- Seals the turning joint of a water cannon, between a swivel's housing and the pipe bolted on top of it. Each cannon has two. In the pan swivel, housing and pipe turn together about a fixed hollow spindle; in the tilt swivel, whose axis lies level, the spindle turns within them.
- Datum: the worm's plane, z = 0.
- Housing: top face at z 44, bore 95, outside radius 66. A bearing's outer ring, 95 mm across, ends at z 39 and needs holding down.
- Spindle: 74.8 mm outside, 62 mm bore, ends at z 54.5.
- Pipe: flange face at z 58, with a 71 mm bore 7.5 mm deep to centre and seal in.
- Four M8 screws pass from pipe to housing on a 56 mm radius, at 30, 150, 210 and 330 degrees.
- Water at 8 bar; up to 24 degrees/s. A leak must show outside before it reaches the bearing.
- 200 a year.

A single seal would send its first leak straight into the bearing. This gland has two O-ring grooves, at z 43.1 and 50.9, with two 3 mm weep holes between them. What passes the upper ring runs out where it can be seen.

The bore is 75 mm, 0.1 mm clear of the spindle all round. Each groove is 79 mm across, so a 2.5 mm cord has 2.1 mm of room and is squeezed by 16 %.

A spigot of 94.9 mm centres the gland in the housing and ends 0.1 mm above the bearing's outer ring, which keeps it in place. The 14 mm flange has a radius of 64 mm and four 9 mm holes. On top, a 7 mm nose with its own O-ring enters the pipe. Its 62 mm bore continues the spindle's, 0.5 mm beyond the spindle's end.

It is turned from 6061-T6 and hard anodised against wear and water, with a powder-coated rim.

CAD program (CadQuery, mm):

```python
"""Swivel gland."""

import math
import cadquery as cq

RUN = 0.06
CLEAR = {3: 3.4, 4: 4.5, 5: 5.5, 6: 6.6, 8: 9, 10: 11}
THROAT_R = 31
NOSE_D, NOSE_L, NOSE_SEAL, NOSE_GROOVE = 71, 7, 3.5, (68, 2.7)
HOUSING_TOP = 44
HOUSING_FLANGE_R = 66
HOUSING_BOLT_R = 56
SEAL_RING_T = 14


def polar(r, angle, at=(0, 0)):
    return at[0] + r * math.cos(math.radians(angle)), at[1] + r * math.sin(math.radians(angle))


LOOP_AT = HOUSING_TOP + SEAL_RING_T


def nose(z):
    """From a flange's face at z to the tip of its nose, with the O-ring's groove."""
    r, floor, tip = NOSE_D / 2 - RUN, NOSE_GROOVE[0] / 2, z + NOSE_L
    near, far = (z + NOSE_SEAL + s * NOSE_GROOVE[1] / 2 for s in (-1, 1))
    return [
        (r, z), (r, near), (floor, near), (floor, far), (r, far),
        (r, tip - 0.5), (r - 0.5, tip),
        (THROAT_R + 0.4, tip), (THROAT_R, tip - 0.4),
    ]


LOOP_SCREWS = [polar(HOUSING_BOLT_R, a) for a in (30, 150, 210, 330)]
SPINDLE_TOP = 54.5
WEEP_Z, WEEP_ANGLES, GLAND_R, SEAL_PITCH, SEAL_GROOVE = 47, (60, 240), HOUSING_FLANGE_R - 2, 7.8, (79, 3.2)
SEAL_Z = [WEEP_Z + s * SEAL_PITCH / 2 for s in (1, -1)]

# Half the section, as (radius, z)
SEAL_RING = [
    (37.5, 40.5), (38, 40), (43, 40), (43, 39.1),
    (47.5 - RUN - 0.5, 39.1), (47.5 - RUN, 39.6), (47.5 - RUN, HOUSING_TOP),
    (GLAND_R - 0.8, HOUSING_TOP), (GLAND_R, HOUSING_TOP + 0.8),
    (GLAND_R, LOOP_AT - 0.8), (GLAND_R - 0.8, LOOP_AT),
    *nose(LOOP_AT),
    (THROAT_R, SPINDLE_TOP + 0.5), (37.5, SPINDLE_TOP + 0.5),
]
for z in SEAL_Z:
    top, bottom = z + SEAL_GROOVE[1] / 2, z - SEAL_GROOVE[1] / 2
    SEAL_RING += [(37.5, top), (SEAL_GROOVE[0] / 2, top), (SEAL_GROOVE[0] / 2, bottom), (37.5, bottom)]

piece = cq.Workplane("XZ").polyline(SEAL_RING).close().revolve(360, (0, 0, 0), (0, 1, 0))

screw_holes = (
    cq.Workplane("XY", origin=(0, 0, LOOP_AT))
    .pushPoints(LOOP_SCREWS)
    .circle(CLEAR[8] / 2)
    .extrude(-SEAL_RING_T)
)
piece = piece.cut(screw_holes)

# The two weep holes face each other, so one drill makes both
weep_plane = cq.Plane(origin=(0, 0, WEEP_Z), xDir=(0, 0, 1), normal=(*polar(1, WEEP_ANGLES[0]), 0))
piece = piece.cut(cq.Workplane(weep_plane).circle(3 / 2).extrude(GLAND_R, both=True))

result = piece
```
